The control panel of a dry cabinet needs a front film that seals its four keys against isopropanol, since operators wipe it often.

The film is glued to a steel panel whose flat is 52 mm high. Take x and y from the middle of the control area. The panel has a display opening of 72 x 29 mm at x = −46, which must stay clear. Button tops, 9.7 mm across, come through 10.5 mm holes at x = 14, 38, 62 and 86. They stand 0.4 mm proud of the panel, travel 0.3 mm and switch at 2.6 N.

Six fixings of 4.2 mm diameter show at x = −94, 26 and 74, y = ±18, and should be hidden. Static charge is unwelcome here. We need 400 films a year.

A flat film would press on the buttons all the time: they stand 0.4 mm proud and travel only 0.3 mm. So each key is embossed 0.5 mm high, which leaves 0.1 mm of air over the button. The raised field is 13 mm across its top, wider than the 10.5 mm hole below, and a finger can feel it.

The film is polyester (PET), 0.2 mm thick, so that the keys can give. To switch, the middle of a key must sink 0.1 + 0.3 = 0.4 mm. That is twice the film's own thickness, so it must stretch as well as bend. Taken as a disc held at its 14 mm edge and pressed in the middle, with a modulus of 4,000 MPa, the film needs about 3.3 N to sink that far, or 6 N with the button's 2.6 N: a firm press, but one that a finger can give. A film of 0.35 mm would need about 10 N, or 13 N with the button, which is too stiff for these keys. Polyester stands isopropanol, and as the keys are closed, no liquid gets in around them. It can still hold some charge, so that wish is not met.

An outline of 198 x 45 mm covers all six fixings with at least 2.4 mm beyond them for glue, and stays on the panel's flat. The window matches the display opening.

The keys are embossed hot. Window and outline are routed afterwards, so that they are cut true to the keys.

CAD program (FreeCAD, mm):

```python
"""Overlay."""

import FreeCAD as App
import Part
from FreeCAD import Vector

OVERLAY, FILM_T = (198, 45, 3), 0.2  # long, high, corner radius; thin, so that the keys can give
DISPLAY_X = -46
DISPLAY = (72, 29)
DISPLAY_R = 1
KEYS = [(14 + 24 * k, 0) for k in range(4)]
KEY_D = 13
KEY_RISE = 0.5


def rounded_plate(long, high, radius, x=0):
    plate = Part.makeBox(long, high, FILM_T, Vector(x - long / 2, -high / 2, 0))
    corners = [e for e in plate.Edges if e.BoundBox.ZLength > FILM_T / 2]
    return plate.makeFillet(radius, corners)


def key_cones(z):
    return [
        Part.makeCone(KEY_D / 2 + KEY_RISE, KEY_D / 2, KEY_RISE, Vector(x, y, z))
        for x, y in KEYS
    ]


film = rounded_plate(*OVERLAY)
film = film.cut(rounded_plate(*DISPLAY, DISPLAY_R, DISPLAY_X))

# closed, embossed keys
film = film.multiFuse(key_cones(FILM_T)).removeSplitter()
for cone in key_cones(0):
    film = film.cut(cone)

result = film.removeSplitter()
Part.show(result)
```
